Under a robot's belly, two live copper charge pads must be held clear of each other and of the steel frame, at 26.4 V and 98 A, while a dock's springs press them upward. With the origin midway between the pads, each is 32 × 110 × 8 mm, centred at x ±22, with M5 screws at y ±36 and a 13 mm hexagonal terminal post, 24 mm tall, at y 14 that must take a socket spanner; their lower faces lie 24 mm below the frame's pan. The pan has a 72 × 88 mm window at the origin and M4 threads at x ±51, y ±45, and 400 robots are built a year.

The pads' lower faces hang 24 mm below the pan and the pads are 8 mm thick, so the insulator between is a 16 mm plate. Acetal insulates, takes up little moisture and machines cleanly. At 400 a year I mill it from plate and need no mould.

The plate is 124 × 120 mm with 10 mm corners, wide enough to reach the pan's threads outside the window. Its four fixing holes are counterbored 4 mm, so the M4 heads lie level with the pads' upper faces, 8 mm above the contact plane. The counterbores start 8 mm outside the pads.

Each terminal post stands in a 25 mm hole, 5 mm clear of the plastic at its corners. A socket fits round it, and the current's clamping force passes through metal only. Between the two holes 19 mm of acetal remains.

The model, in OpenSCAD:

```openscad
// Charge block. Its top, at z = 0, lies against the pan.

$fn = 96;

SIDES = [-1, 1];

function four(x, y) = [for (sy = SIDES, sx = SIDES) [sx * x, sy * y]];

CLEARANCE_M4 = 4.5;  // ISO 273, medium
CLEARANCE_M5 = 5.5;
PAN_BOTTOM = 30;
GROUND_CLEARANCE = 6;
DOCK_SIZE = [124, 120];
DOCK_RADIUS = 10;
DOCK_SCREWS = four(51, 45);
DOCK_SEAT = [10, 4];
PAD_X = 22;
PAD_SIZE = [32, 110, 8];
PAD_SCREW_Y = 36;
PAD_STUD_Y = 14;
PAD_POST_ROOM = 25;
PAD_STUDS = [for (side = SIDES) [side * PAD_X, PAD_STUD_Y]];
PAD_BOLTS = four(PAD_X, PAD_SCREW_Y);

depth = PAN_BOTTOM - GROUND_CLEARANCE - PAD_SIZE[2];
eps = 0.01;

module rounded_rectangle(size, r) {
    offset(r = r)
        square([size[0] - 2 * r, size[1] - 2 * r], center = true);
}

module rod(d, z0, z1, at) {
    for (p = at)
        translate([p[0], p[1], z0])
            cylinder(d = d, h = z1 - z0);
}

module holder() {
    difference() {
        translate([0, 0, -depth])
            linear_extrude(height = depth)
                rounded_rectangle(DOCK_SIZE, DOCK_RADIUS);

        rod(CLEARANCE_M4, -depth - eps, eps, DOCK_SCREWS);
        rod(CLEARANCE_M5, -depth - eps, eps, PAD_BOLTS);
        rod(PAD_POST_ROOM, -depth - eps, eps, PAD_STUDS);  // the terminal posts stand free of the plastic, with room for a socket
        rod(DOCK_SEAT[0], -depth - eps, DOCK_SEAT[1] - depth, DOCK_SCREWS);
    }
}

holder();
```
